A servo motor's stator needs an insulating cap on each end of its iron, the same piece at both ends, so 10,000 a year. Heights are from the iron's end face.

- Iron: bore 54, twelve teeth 6.5 wide, from radius 28.8 to 41. Three radial slots, 2 x 2.6, lie at radius 43.2 and 90, 210 and 330°.
- Slot liners stand 3.2 out of the iron, 0.5 thick.
- Coils of 0.71 wire are needle-wound over the cap and must stay out of the rotor's way.
- At the rear end only, two 1 mm terminal pins stand behind each tooth at radius 42.5, 2.3 either side of the middle. The needle wraps the wire ends round them.
- A ring-shaped board, 89 across and 1.6 thick, lies at height 12 at that end. It has 2 mm notches at radius 43.7 and 15, 165 and 255°.
- The housing's bore is 90.6.

The winding runs at about 120 °C. Pins are soldered, then all is potted.

Winding heat and soldering at the pins both point to PPS-GF40, moulded with a flat back as its parting face.

Three tapered pegs, 1.9 at the root, enter the iron's radial slots. Shrinkage only moves them along the slots, so the cap stays centred.

Over each tooth a saddle rises to 4.5, above the liners, and its edges are rounded 0.8 for the wire. A guard 8 high on the inside keeps the coil out of the bore. The saddles are cored out, which evens the wall and lets resin in under the coils.

Posts 9.5 high hold the pins 3 deep. The outer collar, 1.7 thick at its foot, rises to 12 and carries the board, but dips behind each post so that the needle can circle the pins. Three pegs at uneven angles let the board fit one way only.

The rim is 90 across, 0.3 clear of the housing. A flat 0.5 deep keeps the gate's vestige inside it.

The model, in CadQuery:

```python
"""End insulator."""

import cadquery as cq
from math import cos, radians, sin, tan

DRAFT, CORE_DRAFT = 1, 3
GATE_FLAT = 0.5  # a flat on a moulding's rim keeps the gate's vestige inside its diameter
TEETH = 12
HALF_PITCH = 180 / TEETH
STATOR_BORE = 54
TOOTH_W, TOOTH_START, TOOTH_END, SLOT_OPENING, TIP_H = 6.5, 28.8, 41, 2.4, 0.8
PEG_R, PEG_ANGLES, PEG_HOLE, PEG_PLAY, PEG_L = 43.2, (90, 210, 330), 2, 0.1, 4
INSULATOR_D, INSULATOR_BORE, INSULATOR_T, COLLAR_H, COLLAR_T = 90, 54.4, 1.5, 12, 1.7
LINER_T = 0.5
LINER_R = 0.3
LINER_OVER = 3.2
SADDLE_R, GUARD_X, GUARD_W, GUARD_H, GUARD_T = 0.8, 28.5, 7.1, 8, 1.2
SADDLE_H = LINER_OVER + LINER_T + SADDLE_R
POST_H, POST_W, POST_T = 9.5, 8, 2.8
TERMINAL_D, TERMINAL_SUNK, TERMINALS = 1, 3, [(42.5, 2.3), (42.5, -2.3)]
BOARD_PEG_R, BOARD_PEG_ANGLES = 43.7, (15, 165, 255)  # uneven, so that the board fits one way only
PRESS_FIT = 0.03


def polar(radius, angle):
    return radius * cos(radians(angle)), radius * sin(radians(angle))


def lean(height, angle):
    return height * tan(radians(angle))


PEGS = [polar(PEG_R, angle) for angle in PEG_ANGLES]


def around(tool, start=0):
    """One copy of the tool per tooth, turned about Z."""
    return cq.Workplane("XY").newObject([
        solid.rotate((0, 0, 0), (0, 0, 1), start + 2 * HALF_PITCH * i)
        for i in range(TEETH)
        for solid in tool.solids().vals()
    ])


def gate_flat(radius, height):
    """What a flat toward -Y takes off a round moulding that parts at z = 0."""
    return (
        cq.Workplane("XY", origin=(0, -radius, 0))
        .rect(2 * radius, 2 * GATE_FLAT)
        .extrude(height, taper=-DRAFT)
    )


def front_plane(z):
    """A plane at height z that faces down, toward the iron."""
    return cq.Plane((0, 0, z), (1, 0, 0), (0, 0, -1))


def slot_corners():
    """A slot that lies along X, from one side of its opening round to the other."""
    across_x, across_y = polar(TOOTH_W / 2, 90 - HALF_PITCH)
    along = [polar(x, -HALF_PITCH) for x in (TOOTH_START, TOOTH_END)]
    flank = [(x + across_x, y + across_y) for x, y in along]
    side = [(STATOR_BORE / 2 + TIP_H, -SLOT_OPENING / 2), *flank]
    return [*side, (TOOTH_END / cos(radians(HALF_PITCH)), 0), *((x, -y) for x, y in reversed(side))]


def slots(height):
    corners = slot_corners()
    inner_x = corners[0][0] - 2 * TIP_H
    slot = (
        cq.Workplane("XY")
        .polyline([(inner_x, corners[0][1]), *corners, (inner_x, corners[-1][1])])
        .close()
        .extrude(height)
        .edges("|Z")
        .sort(lambda edge: edge.Center().x)[4:]
        .fillet(LINER_R + LINER_T)
    )
    return around(slot, HALF_PITCH)


def make_tooth_cap():
    guard = (
        cq.Workplane("XY", origin=(GUARD_X - GUARD_T / 2, 0, INSULATOR_T))  # keeps the coil end out of the bore
        .rect(GUARD_T, GUARD_W)
        .extrude(GUARD_H - INSULATOR_T, taper=DRAFT)
    )
    post = (
        cq.Workplane("XY", origin=(TERMINALS[0][0], 0, INSULATOR_T))
        .rect(POST_T, POST_W)
        .extrude(POST_H - INSULATOR_T, taper=DRAFT)
    )
    core = (
        cq.Workplane(front_plane(SADDLE_H))  # cores the saddle out, and lets resin under the coil
        .center((TOOTH_START + TOOTH_END) / 2, 0)
        .rect(TOOTH_END - TOOTH_START, TOOTH_W - 2 * COLLAR_T)
        .extrude(SADDLE_H - INSULATOR_T, taper=CORE_DRAFT)
    )
    return (
        cq.Workplane("XY", origin=(TOOTH_START - GUARD_T / 2, 0, 0))
        .box(TOOTH_END - TOOTH_START + GUARD_T, TOOTH_W, SADDLE_H, centered=(False, True, False))
        .edges("|X and >Z")
        .fillet(SADDLE_R)
        .union(guard)
        .union(post)
        .cut(core)
    )


def make_end_insulator():
    """Three pegs place it on the stack and three more place the board. Behind each tooth a post holds two terminal pins."""
    peg = (PEG_HOLE - PEG_PLAY) / 2
    rim, slope = INSULATOR_D / 2, lean(COLLAR_H, DRAFT)
    collar = (
        cq.Workplane("XZ")
        .polyline([(INSULATOR_BORE / 2, 0), (rim, 0), (rim - slope, COLLAR_H), (rim - COLLAR_T + slope, COLLAR_H),
                   (rim - COLLAR_T, INSULATOR_T), (INSULATOR_BORE / 2, INSULATOR_T)])
        .close()
        .revolve(360, (0, 0, 0), (0, 1, 0))
    )
    needle_room = (
        cq.Workplane("XY", origin=(0, 0, POST_H))  # room for the needle to wrap the pins
        .center(rim, 0)
        .rect(4 * COLLAR_T, POST_W + 1)
        .extrude(COLLAR_H - POST_H, taper=-CORE_DRAFT)
    )
    pin_holes = (
        cq.Workplane("XY", origin=(0, 0, POST_H))
        .pushPoints(TERMINALS)
        .circle((TERMINAL_D - PRESS_FIT) / 2)
        .extrude(-TERMINAL_SUNK)
    )
    stack_peg = cq.Solid.makeCone(peg, peg - lean(PEG_L, CORE_DRAFT), PEG_L)
    stack_pegs = (
        cq.Workplane(front_plane(0))
        .pushPoints([(x, -y) for x, y in PEGS])
        .eachpoint(lambda loc: stack_peg.moved(loc), True)
    )
    board_posts = (
        cq.Workplane("XY", origin=(0, 0, INSULATOR_T))
        .pushPoints([
            cq.Location(cq.Vector(*polar(BOARD_PEG_R - slope, angle)), cq.Vector(0, 0, 1), angle)
            for angle in BOARD_PEG_ANGLES
        ])
        .rect(PEG_HOLE + PEG_PLAY, POST_T)
        .extrude(COLLAR_H - INSULATOR_T, taper=DRAFT)
    )
    board_peg = cq.Solid.makeCone(peg, peg - lean(PEG_L, 2 * CORE_DRAFT), PEG_L)
    board_pegs = (
        cq.Workplane("XY", origin=(0, 0, COLLAR_H))
        .pushPoints([polar(BOARD_PEG_R, angle) for angle in BOARD_PEG_ANGLES])
        .eachpoint(lambda loc: board_peg.moved(loc), True)
    )
    return (
        collar
        .cut(gate_flat(rim, COLLAR_H))
        .cut(slots(INSULATOR_T))
        .union(around(make_tooth_cap()))
        .cut(around(needle_room))
        .cut(around(pin_holes))
        .union(stack_pegs)
        .union(board_posts)
        .union(board_pegs)
    )


result = make_end_insulator()
```
